- The outer skin of a keypad on a wet laboratory bench: passes a finger's push to five switches and keeps buffer out.
- Datum: the console's face, which the skin must not stand above except at the keys.
- It is stuck to a backing whose top lies 0.28 mm below the datum, in a recess 204.6 x 57.6 mm with 4.3 mm corners. The backing is cut away under the lamps, the display and the whole of each key, 0.3 mm beyond the key's outline.
- Switch plungers, 3.5 mm across, end level with the datum and move 0.3 mm down to a stop.
- Plungers, in mm right of the centre and up from the front edge: (11, 33), (65, 33), (84, 33), (29, 31.5), (45.5, 35). The last two mean up and down. The recess is centred at (0, 33.5).
- Lamps and a display are read through it.
- Presses of 2 to 4 N with gloves; wiped with water and dilute bleach.
- 1,500 a year.

Spills decide the form: one unbroken film with no gap round any key. Clear PET, 0.28 mm thick, fills the depth above the backing, lets lamps and display show, and stands bleach and repeated bending.

The keys are embossed by forming the warm film over a plate; then the outline is trimmed to 204 x 57 mm. Three keys are 13 mm discs. The two arrows are triangles of side 17 that a gloved finger can tell apart.

Each key rises 0.4 mm. Its underside is then 0.12 mm above the resting plunger, so the film does not preload the switch. With 0.3 mm of switch travel a press moves the key 0.42 mm, which brings it about level with the film and does not drive it deep below.

The flanks slope at only 25°. Forming stretches them by 1/cos 25°, about 10%, so they stay close to full thickness.

CAD program (CadQuery, mm):

```python
"""Membrane. One unbroken polyester film with the five keys embossed in it: it keeps spills out.

z = 0 is the film's underside, 0.28 mm below the console's face.
"""

from math import radians, tan
import cadquery as cq


def lean(height, angle):
    return height * tan(radians(angle))


OVERLAY_L = 204
OVERLAY_W = 57
OVERLAY_R = 4
OVERLAY_Y = 33.5
KEY_D = 13
ARROW_SIDE = 17
KEY_H = 0.4
KEY_FLANK = 25
MEMBRANE_T = 0.28
ROUND_KEYS = {"mode": (11, 33), "start": (65, 33), "light": (84, 33)}
ARROW_KEYS = {"up": (29, 31.5, 90), "down": (45.5, 35, -90)}


def plate(length, width, thickness, radius):
    return (
        cq.Workplane("XY")
        .box(length, width, thickness, centered=(True, True, False))
        .edges("|Z")
        .fillet(radius)
    )


def triangle(plane, side, grow=0, radius=1):
    """An equal-sided triangle with round corners that points along +x."""
    return plane.polygon(3, 2 * (side / 3**0.5 - 2 * radius)).offset2D(radius + grow)


def key_bodies(z, grow=0):
    """The five keys with sloping flanks, standing on height z."""
    base = cq.Workplane("XY", origin=(0, 0, z))
    keys = (
        base.pushPoints(list(ROUND_KEYS.values()))
        .circle(KEY_D / 2 + grow)
        .extrude(KEY_H, taper=90 - KEY_FLANK)
    )
    for x, y, turn in ARROW_KEYS.values():
        plane = cq.Workplane("XY", origin=(x, y, z)).transformed(rotate=(0, 0, turn))
        arrow = triangle(plane, ARROW_SIDE, grow, 1.5).extrude(KEY_H, taper=90 - KEY_FLANK)
        keys = keys.union(arrow)
    return keys


membrane = (
    plate(OVERLAY_L, OVERLAY_W, MEMBRANE_T, OVERLAY_R)
    .translate((0, OVERLAY_Y, 0))
    .union(key_bodies(MEMBRANE_T))
    .cut(key_bodies(0, -lean(MEMBRANE_T, KEY_FLANK / 2)))
)

result = membrane
```
